The sensing string of a tracking glove needs a firm end on the fingertip, for the index and the middle finger. The piece goes over a fingertip 16 mm across in knit 1.2 thick, and the glove's end lies 24 mm beyond the last finger joint, which must bend freely. A 0.8 mm string is tied to it on the nail side, near the rear edge, and pulls back along the finger with up to 4 N. It must keep its depth and its roll on the finger, also while the glove is off.

Finger and knit together measure 18.4 mm. A bore of 17.6 squeezes the knit by 0.4 a side, which holds the cap snugly, and glue on the knit keeps its depth and roll when no finger is inside. With a wall of 0.9 it is 19.4 across. At 21 long it stops about 4 short of the joint.

The string ties to an eye at the rim, with a 2.6 hole in a boss 5.6 across and 4 long. The string loops round its outer rim, 4.4 mm from the wall, so 4 N bends its root with 4 × 4.4 × 6 / (5.6 × 4²) = 1.2 MPa. A 2 mm blend joins the eye to the thin wall.

PLA suits a light, stiff thimble. It prints mouth down with the eye on the bed. The room inside narrows in a 45° cone, which leaves a flat only 8 mm across to bridge, and the outside is rounded to 6.

The part in CadQuery (millimetres):

```python
"""Finger cap."""

import cadquery as cq

CAPS = {"thumb": (24.4, 26, 8), "index": (19.4, 21, 6), "middle": (19.4, 21, 6), "ring": (18.4, 21, 5.5), "little": (17, 17, 5)}  # diameter, length, end radius
CAP_WALL = 0.9
EYE_D, EYE_HOLE, EYE_L, EYE_RISE, EYE_BLEND = 5.6, 2.6, 4, 2.4, 2


def cap(diameter, length, end_radius):
    r, bore, deep, cone = diameter / 2, diameter / 2 - CAP_WALL, length - CAP_WALL, 0.8 * end_radius
    thimble = cq.Workplane("XY").circle(r).extrude(length).faces(">Z").edges().fillet(end_radius)

    # the eye that the string is tied to, blended into the wall
    eye = cq.Workplane("XY", origin=(0, r + EYE_RISE, 0))
    neck = EYE_RISE + CAP_WALL
    rim = (
        cq.Workplane("XY")
        .circle(r)
        .extrude(EYE_L)
        .union(eye.circle(EYE_D / 2).extrude(EYE_L))
        .union(eye.center(0, -neck / 2).rect(EYE_D, neck).extrude(EYE_L))
        .edges("|Z")
        .filter(lambda e: 1 < e.Center().y < r)
        .fillet(EYE_BLEND)
        .cut(eye.circle(EYE_HOLE / 2).extrude(EYE_L))
    )

    # the room ends in a cone, which prints without supports
    room = (
        cq.Workplane("XZ")
        .polyline([(0, 0), (bore + 0.2, 0), (bore, 0.3), (bore, deep - cone), (bore - cone, deep), (0, deep)])
        .close()
        .revolve(360, (0, 0, 0), (0, 1, 0))
    )
    return thimble.union(rim).cut(room)


result = cap(*CAPS["index"])
```
